Rod of a hydraulic cylinder that only pulls and helps to hold up a robot's arm. Datum: the piston's rear face.

- Piston: bore 63, 32 long, with an M24 × 2 thread up to 28 and room for an O-ring of 21 × 3 from there to 32.
- Rod eye: its end face is at 420, with an M30 × 2 thread 40 deep.
- Seal, wiper and bronze bush are made for a rod of 40 f7. Bush and seal run on it between 45 and 406; the wiper reaches 416.
- They are pushed on over the eye's end before the eye is fitted.
- Oil at up to 222 bar on the rod's side.
- Dust outside; constant short strokes, 328 at most.
- 100 a year.

The pull is 22.2 MPa × π/4 × (63² − 40²) = 41 kN. The thinnest section is the neck of 21 that holds the O-ring, at 119 MPa, which 42CrMo4 bears easily. Wear is the harder demand.

The rod is turned, and its running face is induction-hardened, ground to 39.92, hard-chromed 20 µm thick and polished to Ra 0.2. That makes 39.96, in the middle of 40 f7. The hardening stops 10 short of each shoulder, so the threads and the neck stay tough, yet seal and bush always run on hard steel.

The shoulder at 32 bears on the piston, the one at 420 on the rod eye. Behind that one a relief of 27 lets the M30 thread run out. The edge at the eye's end has a lead-in, 1.5 high at 20°, over which the seal slides without being cut.

The part in FreeCAD (millimetres):

```python
"""Piston rod. From the piston's rear face; M24 x 2 into the piston, M30 x 2 into the rod eye, both with thread lock.
The running face is induction-hardened, ground, hard-chromed and polished, and is drawn as ground; the threads stay soft and bare."""

import math
import FreeCAD as App
import Part
from FreeCAD import Vector

LEAD_IN = dict(high=1.5, angle=20)  # the cone over which seal and wiper go on
BALANCER = dict(rod=40, piston=32, rod_long=510, eye=90)
ROD_SKIN = dict(under=0.04, chrome=0.02)  # under: its size with the chrome on, 40 f7 for seal and bush
PISTON_RING = (21, 3)


def stepped(z0, steps, leads):
    """The line (r, z) along steps (diameter, to z), with its outer corners broken 0.5. leads: the height of the lead-in at each corner (diameter, z) that has one."""
    line, radii = [], [d / 2 for d, _ in steps]
    for k, (d, z1) in enumerate(steps):
        r = d / 2
        for z, inward in ((z0, 1), (z1, -1)):
            broken = k - inward not in range(len(steps)) or r - radii[k - inward] > 0.9
            lead = leads.get((d, z))
            high, long = (lead, round(lead / math.tan(math.radians(LEAD_IN["angle"])))) if lead else (0.5, 0.5)
            line += [(r - high, z), (r, z + long * inward)][::inward] if broken else [(r, z)]
        z0 = z1
    return line


def turned(z0, outside, leads):
    """A turned body along z; outside is steps (diameter, to z) from z0."""
    section = stepped(z0, outside, leads) + [(0, outside[-1][1]), (0, z0)]
    points = [Vector(r, 0, z) for r, z in section]
    face = Part.Face(Part.makePolygon(points + points[:1]))
    return face.revolve(Vector(0, 0, 0), Vector(0, 0, 1), 360)


ROD_GROUND = BALANCER["rod"] - ROD_SKIN["under"] - 2 * ROD_SKIN["chrome"]

b, end = BALANCER, BALANCER["rod_long"] - BALANCER["eye"]
rod = turned(
    2,
    [(24, b["piston"] - 4), (PISTON_RING[0], b["piston"]), (ROD_GROUND, end), (27, end + 4), (30, end + 36)],
    leads={(ROD_GROUND, end): LEAD_IN["high"]},
)

result = rod
Part.show(result)
```
